We need the member that runs across the wearer's back at shoulder height and joins everything else in a lifting suit's frame. Measure from its middle. Two arm uprights of 25 mm square tube meet its underside 338 mm to each side, and two back uprights of the same size meet it 100 mm to each side. A 22 mm wide shoulder strip lands on top about 110 mm to each side. A bracket 42 mm wide sits on its back face, 196 mm to the wearer's right. At each arm upright three 3 mm gussets, two on the front face and one on the back, keep the member's section square. A 6 mm gusset under each shoulder strip meets the front face. All of these are steel and are welded on.

Each arm upright twists the member with 68 N·m at a full lift and 138 N·m when its actuator stalls. The shoulder strips and back uprights take that twist out. Nothing may reach further than 430 mm from the middle. The suit works in dry workshops. Quantity: 20 a year.

Twist governs, so the section has to be closed. A 25 × 25 × 3 mm angle would see about 3 × 138,000 / (47 × 9) = 980 MPa and yield. A 25 mm square tube with a 2 mm wall bears 138,000 / (2 × 23² × 2) = 65 MPa in shear.

Square tube also gives the uprights and shoulder strips flat faces to weld to. Its 25 mm width matches the uprights, so front and back walls line up and the load passes from wall to wall. S355 welds readily to the other steel parts.

The part is one length of stock sawn square at both ends, with no holes to weaken it or to locate. At 810 mm it runs 54.5 mm past the arm uprights' outer faces and stays inside the 430 mm limit.

The model, in FreeCAD:

```python
"""Crossbar. It runs along z from one end at z = 0, so the middle from which the brief measures is at z = 405."""

import FreeCAD as App
import Part
from FreeCAD import Vector

TUBE = 25
BAR_TUBE = (TUBE, 2, 2.5)  # size, wall, r of EN 10305-5 precision tube: its tight corners let equal widths meet on their side walls
BAR_LENGTH = 810


def rounded_bar(size, r, length):
    bar = Part.makeBox(size, size, length, Vector(-size / 2, -size / 2, 0))
    corners = [e for e in bar.Edges if abs(e.CenterOfMass.z - length / 2) < 1e-6 and e.BoundBox.ZLength > length / 2]
    return bar.makeFillet(r, corners)


length = BAR_LENGTH

size, wall, r = BAR_TUBE
tube = rounded_bar(size, r, length).cut(rounded_bar(size - 2 * wall, r - wall, length))

result = tube
Part.show(result)
```
